- Removable left side of a benchtop steriliser's cabinet. It lets in cooling air for a fan inside.
- Datum in mm: x from the cabinet's left face, y from its front, z from the bench. The cabinet is 600 deep.
- Floor pan behind it at x 1: tapped M4 at y 70, 300, 530, z 34. Its underside is at z 20.
- Front panel's side flange, also at x 1: tapped M4 at y 27, z 343. The front panel's face is at y 1.
- Rear panel, outer face at y 599: tapped M4 from behind at x 14, z 100 and 343. These two screws also earth the cover.
- The top cover's lower edge is at z 374.
- Hot insulation comes to x 23 at z 215.
- Nothing but screw heads may stand out past x 0. Spilt water should not run in.
- Made 1,500 times a year.

The chassis carries the machine, so this cover only has to stay flat and let air through: 1 mm DC01 steel, punched, folded and powder coated.

- It reaches from z 20 to z 373, which leaves a 1 mm seam under the top cover.
- The front edge folds in by 6.5 mm and covers the front panel's edge. The rear edge folds in by 20 mm, to reach the earthing screws at x 14.
- Both folds stiffen the long sheet, and four screws hold its face.
- Twelve louvres, each 45 × 10 mm, stand in two columns between z 168 and 278. They are pressed inwards, so the outside stays flat, and reach only 5 mm in, far from the insulation.
- Each louvre is cut open along its upper edge only. Water that runs down the cover lands on the slope below and runs out again.
- Each opens about 120 mm², so the panel lets air through 14 cm².
- All holes and louvres are clear of the bends.

The part in CadQuery (millimetres):

```python
"""Left panel."""

import cadquery as cq

DEPTH = 600
FLOOR = 20
SKIN = 1
SEAM = 373.5
LIP = 6.5
REAR_LIP = 20
SKIRT_Z = 34
SKIRT_Y = (70, 300, 530)
POST_Y = 27
SIDE_SCREW_Z = 343
LOUVRE, LOUVRE_Y, LOUVRE_Z, LOUVRE_PITCH, LOUVRES = (45, 10, 4), (210, 420), 273, 20, 6
REAR_X = 14
REAR_Z = (100, 343)
M4 = 4.5


def louvre_forms():
    """Wedges standing on the sheet's outer face, with their open side up."""
    length, width, high = LOUVRE
    points = [(-y, 0, LOUVRE_Z - i * LOUVRE_PITCH) for y in LOUVRE_Y for i in range(LOUVRES)]
    return (
        cq.Workplane(cq.Plane(origin=(0, 0, 0), xDir=(0, -1, 0), normal=(0, 0, 1)))
        .pushPoints(points)
        .wedge(length, high, width, high, width, length - high, width, centered=(True, False, True))
    )


# the skin with its front and rear lips, bent to an inside radius of SKIN
part = (
    cq.Workplane("XY", origin=(0, 0, FLOOR))
    .polyline([
        (LIP, 0),
        (0, 0),
        (0, DEPTH),
        (REAR_LIP, DEPTH),
        (REAR_LIP, DEPTH - SKIN),
        (SKIN, DEPTH - SKIN),
        (SKIN, SKIN),
        (LIP, SKIN),
    ])
    .close()
    .extrude(SEAM - 0.5 - FLOOR)
)
part = part.edges("|Z").edges(">>X[1]").fillet(SKIN)
part = part.edges("|Z").edges("<X").fillet(2 * SKIN)

side_holes = (
    cq.Workplane("YZ")
    .pushPoints([(y, SKIRT_Z) for y in SKIRT_Y] + [(POST_Y, SIDE_SCREW_Z)])
    .circle(M4 / 2)
    .extrude(SKIN)
)
rear_holes = (
    cq.Workplane("XZ", origin=(0, DEPTH, 0))
    .pushPoints([(REAR_X, z) for z in REAR_Z])
    .circle(M4 / 2)
    .extrude(SKIN)
)
part = part.cut(side_holes).cut(rear_holes)

louvres = louvre_forms()
result = part.union(louvres.translate((SKIN, 0, 0))).cut(louvres)
```
